In a cleanroom linear axis, this part ties four guide blocks and a ball nut to the load above, through a lengthwise slot 48 mm wide between covers at z = 76 to 80 (x along the axis from the part's middle, y from the centreline, z from the axis's underside). Block tops lie at z = 38, centred on (±33, ±40), 34 wide, with M4 threads on 26 × 26; the nut, 34 mm in body and 35 long behind its flange, bears at x = 52 about z = 42 with four M5 on a 45 circle; bumpers strike at x = ±52, y = ±32, z = 50; the load sits at z = 96 on M6 screws at (±10 and ±29, ±41) and 5 mm pins at (0, ±41). A 62 mm sealing strip passes through over 10 mm rollers at x = ±20 and under two more at x = ±71, all on 4 mm pins at z = 85.6, beneath a sheet cover at z = 93 with M3 screws at (±39.5, ±41); roll reaches 130 N m, and 400 are needed yearly.

The load path must squeeze through the slot while the strip crosses it. I make keel, deck, neck and table one 6061-T6 extrusion, sawn to 153 mm, so no joint carries the roll.

- The neck is 44 wide, 2 mm clear on each side. The table's underside at z = 81 runs 1 mm above the covers.
- Three webs under the strip join the table's sides to the neck. 130 N m over pads 82 apart is 1.6 kN each. At 19 mm from the neck that bends the webs to about 80 MPa, if the pads are free to tilt.
- The pockets for strip and rollers also open the way to the inner block screws. The outer ones are reached beside the 97 mm table.
- A shoulder at y = −23 lies against one row of blocks and sets the carriage square.
- The nut's bore is 34.4, so the nut finds its own place.

Block seats and shoulder are milled in one set-up, then the part is anodised.

The part in build123d (millimetres):

```python
"""Carriage. Keel, deck, neck and table are one piece; the guide blocks' screws are reached through the table's channel and beside it."""

import math
from build123d import *

UP = (0, 0, 1)
XP = (1, 0, 0)
YP = (0, 1, 0)
YN = (0, -1, 0)
HIGH = (Align.CENTER, Align.CENTER, Align.MAX)
PITCH = {3: 0.5, 4: 0.7, 5: 0.8, 6: 1.0}
CLEAR = {3: 3.4, 4: 4.5, 5: 5.5, 6: 6.6}
COUNTERBORE = {3: 6, 4: 8, 5: 10, 6: 11}
LEAD_IN = 0.5
PIN_GRIP = 0.02
PAD_TOP = 96
SEAT = 10
RAIL_Y = 40
BLOCK_X = 33
BLOCK_W = 34
BLOCK_H = 28
BLOCK_HOLES = 26
SCREW_Z = 42
NUT_D = 34
NUT_L = 45
NUT_FLANGE_T = 10
NUT_PCD = 45
CARRIAGE_L, CARRIAGE_W, CARRIAGE_TOP, CARRIAGE_SEAT = 104, 116, 61, 49.5
KEEL_W, KEEL_Z, NECK_W, NECK_Z, SCREW_WAY = 43, 16, 44, 79.5, 20
DATUM_Z, NUT_FLOAT = 33, 0.4  # a shoulder on the keel lies against the first rail's blocks, and the ball nut finds its own place
TABLE_Z, TABLE_L, TABLE_W, TABLE_TOP, CHANNEL_W = 81, 153, 97, 93, 66
WEB_TOP, OUTER_WEB_X, OUTER_WEB_TOP, ROLLER_SLOT = 89.5, 40, 85.5, 13  # three webs under the strip carry the table
PAD_L = 70
PAD_W = 14
PAD_Y = 41
PAD_HOLE_X = 29
PAD_INNER_X = 10
SLIDER_SCREW_X = 39.5
ROLLER_Z = 85.6
LIFT_X = 20
PRESS_X = 71
PIN_D = 4


def at(point, way=UP, turn=0):
    """A place with its z along way."""
    across = XP if abs(way[0]) < 0.9 else YP
    normal = Vector(way).normalized()
    return Location(Plane(point, x_dir=Vector(across) - normal * normal.dot(Vector(across)), z_dir=normal)) * Rot(0, 0, turn)


def polar(radius, angle, centre=(0, 0)):
    return centre[0] + radius * math.cos(math.radians(angle)), centre[1] + radius * math.sin(math.radians(angle))


def bolt_circle(diameter, angles=(45, 135, 225, 315), centre=(0, 0)):
    return [polar(diameter / 2, a, centre) for a in angles]


def corners(x, y, centre=(0, 0)):
    return [(centre[0] + i * x, centre[1] + j * y) for i in (-1, 1) for j in (-1, 1)]


def on_z(z, points):
    return [(x, y, z) for x, y in points]


def on_x(x, points):
    return [(x, y, z) for y, z in points]


def block(x, y, z, mode=Mode.ADD):
    """A box between two values of each coordinate."""
    with Locations((sum(x) / 2, sum(y) / 2, sum(z) / 2)):
        Box(abs(x[1] - x[0]), abs(y[1] - y[0]), abs(z[1] - z[0]), mode=mode)


def span(size, middle=0):
    return middle - size / 2, middle + size / 2


def bore(way, points, d, depth, lead=0):
    """Holes into a face that looks along way, with a lead-in chamfer."""
    with Locations(*[at(p, way) for p in points]):
        Cylinder(d / 2, depth, align=HIGH, mode=Mode.SUBTRACT)
        if lead:
            Cone(d / 2, d / 2 + lead, lead, align=HIGH, mode=Mode.SUBTRACT)


def tapped(way, points, d, depth):
    """Blind threads; the drill goes three pitches deeper."""
    bore(way, points, d - PITCH[d], depth + 3 * PITCH[d])
    bore(way, points, d, depth)


def dowelled(way, points, d, depth):
    """Blind reamed holes; the drill goes a millimetre deeper than the reamer."""
    bore(way, points, round(d - 0.2, 1), depth + 1)
    bore(way, points, d, depth, 0.3)


def tight(d):
    """The reamer for a hole into which a pin is pressed."""
    return round(d - PIN_GRIP, 2)


def counterbored(way, points, d, thickness, seat):
    """Clearance holes for cap screws, with seat of metal left under the head."""
    bore(way, points, CLEAR[d], thickness)
    bore(way, points, COUNTERBORE[d], thickness - seat)


def rounded(x, y, radius):
    """A rectangle with round corners, as a sketch."""
    with BuildSketch() as sketch:
        with Locations((sum(x) / 2, sum(y) / 2)):
            RectangleRounded(x[1] - x[0], y[1] - y[0], radius)
    return sketch.sketch


def outline(points):
    """A polygon of (x, y) and (x, y, corner radius), as a sketch."""
    area = sum(a[0] * b[1] - a[1] * b[0] for a, b in zip(points, [*points[1:], points[0]]))
    with BuildSketch() as sketch:
        Polygon(*[p[:2] for p in (points if area > 0 else points[::-1])], align=None)
        for x, y, radius in (p for p in points if len(p) == 3):
            fillet(sketch.vertices().sort_by_distance((x, y, 0))[0], radius)
    return sketch.sketch


def mirrored(half):
    return [*half, *[(-p[0], *p[1:]) for p in half[::-1]]]


def prism(sketch, plane, start, end, mode=Mode.ADD):
    """The sketch, laid in the plane and extruded between two offsets of it."""
    extrude(plane.offset(start) * sketch, amount=end - start, dir=plane.z_dir, mode=mode)


BLOCK_SCREWS = [p for middle in corners(BLOCK_X, RAIL_Y) for p in corners(BLOCK_HOLES / 2, BLOCK_HOLES / 2, middle)]
NUT_SCREWS = bolt_circle(NUT_PCD, (60, 120, 240, 300), (0, SCREW_Z))
PAD_SCREWS, PAD_DOWELS = corners(PAD_HOLE_X, PAD_Y), [(0, -PAD_Y), (0, PAD_Y)]
ALL_PAD_SCREWS = PAD_SCREWS + corners(PAD_INNER_X, PAD_Y)  # a heavy load takes all eight, a lighter one the outer four
SLIDER_SCREWS = corners(SLIDER_SCREW_X, PAD_Y)
ROLLERS = (-LIFT_X, LIFT_X, -PRESS_X, PRESS_X)


def carriage_section(stock=0):
    """The extrusion's outline; stock is left on the pads, the seats of the blocks and the datum shoulder."""
    keel, seat, datum, top = KEEL_W / 2, SEAT + BLOCK_H - stock, RAIL_Y - BLOCK_W / 2 + stock, PAD_TOP + stock
    upper = [(CARRIAGE_W / 2, seat), (CARRIAGE_W / 2, CARRIAGE_TOP), (NECK_W / 2, CARRIAGE_TOP), (NECK_W / 2, TABLE_Z, 1.4),
             (TABLE_W / 2, TABLE_Z), (TABLE_W / 2, top), (CHANNEL_W / 2, top), (CHANNEL_W / 2, WEB_TOP)]
    return outline([(keel, KEEL_Z), (keel, seat), *mirrored(upper), (-datum, seat), (-datum, DATUM_Z), (-keel, DATUM_Z), (-keel, KEEL_Z)])


def table_pockets():
    """The ways of strip and rollers in the table's channel, as sketch and floor."""
    pockets = {"way of the strip": ((OUTER_WEB_X, TABLE_L / 2 + 6), 5, NECK_Z), "top of the outer web": ((LIFT_X - 5, OUTER_WEB_X + 10), 5, OUTER_WEB_TOP),
               "slot of the roller": (span(ROLLER_SLOT, LIFT_X), 3.3, NECK_Z)}
    return {name: ([rounded(sorted(side * x for x in ends), span(CHANNEL_W), radius) for side in (-1, 1)], floor) for name, (ends, radius, floor) in pockets.items()}


with BuildPart() as part:
    prism(carriage_section(), Plane.YZ, *span(TABLE_L))
    for side in (-1, 1):
        block((side * CARRIAGE_L / 2, side * TABLE_L / 2), span(CARRIAGE_W), (KEEL_Z, TABLE_Z), Mode.SUBTRACT)
    block(span(TABLE_L), span(TABLE_W), (TABLE_TOP, PAD_TOP), Mode.SUBTRACT)
    for y in (-PAD_Y, PAD_Y):
        prism(rounded(span(PAD_L), span(PAD_W, y), 3), Plane.XY, TABLE_TOP, PAD_TOP)
    for rooms, floor in table_pockets().values():
        for room in rooms:
            prism(room, Plane.XY, floor, TABLE_TOP, Mode.SUBTRACT)
    counterbored(UP, on_z(CARRIAGE_TOP, BLOCK_SCREWS), 4, CARRIAGE_TOP - SEAT - BLOCK_H, CARRIAGE_SEAT - SEAT - BLOCK_H)
    bore(XP, [(CARRIAGE_L / 2, 0, SCREW_Z)], SCREW_WAY, CARRIAGE_L)
    bore(XP, [(CARRIAGE_L / 2, 0, SCREW_Z)], NUT_D + NUT_FLOAT, NUT_L - NUT_FLANGE_T + 1, LEAD_IN)
    tapped(XP, on_x(CARRIAGE_L / 2, NUT_SCREWS), 5, 12)
    bore(UP, on_z(PAD_TOP, ALL_PAD_SCREWS), 6, PAD_TOP - TABLE_Z)
    dowelled(UP, on_z(PAD_TOP, PAD_DOWELS), tight(5), 8)
    tapped(UP, on_z(TABLE_TOP, SLIDER_SCREWS), 3, 6.5)
    for way in (YP, YN):
        bore(way, [(x, way[1] * TABLE_W / 2, ROLLER_Z) for x in ROLLERS], PIN_D, (TABLE_W - CHANNEL_W) / 2, 0.3)

result = part.part
```
